Rod loops hold a bottle beside a case, and each end of a loop passes through the case's wall. This part sits on the rod outside the wall, and a nut inside pulls against it.

- Rod: 4 mm in diameter, threaded M4 from its end to 5.5 mm outside the wall, plain beyond.
- Wall: painted aluminium, 1.5 mm thick, with a 4.5 mm hole.
- The bottle's weight bends each rod by up to 0.1 N m at the wall, and users knock it.
- Dilute acid runs down the rods.
- Four per unit, so 160 a year.

The rod's weak place is its thread: the core has less than half the bending strength of the plain rod, and it lies just where the bending is greatest. So the boss does more than clamp. Its first 5 mm are threaded M4, and the next 4 mm are bored 4.1 mm, as a sleeve over the last of the thread and the start of the plain rod.

Against the wall it is 10 mm across, which spreads the nut's pull round the 4.5 mm hole. After a 2 mm rim it tapers to 6 mm at the tip, where 0.95 mm of wall is left round the rod.

It is turned from stainless 303, which cuts freely and stands the drips, with cone, sleeve and thread in one chucking. Then it is tumbled and polished.

The model, in CadQuery:

```python
"""Holder boss."""

import cadquery as cq

WIRE_D = 4
BOSS_D, BOSS_TIP_D, BOSS_L, BOSS_RIM = 10, 6, 9, 2
BOSS_THREAD = 5  # beyond it the boss sleeves the plain rod, where that bends most

boss = (
    cq.Workplane("XZ")
    .polyline([(0, 0), (BOSS_D / 2, 0), (BOSS_D / 2, BOSS_RIM), (BOSS_TIP_D / 2, BOSS_L), (0, BOSS_L)])
    .close()
    .revolve(360, (0, 0, 0), (0, 1, 0))
    .faces(">Z")
    .workplane(origin=(0, 0, BOSS_L))
    .cboreHole(WIRE_D, WIRE_D + 0.1, BOSS_L - BOSS_THREAD)
)

result = boss
```
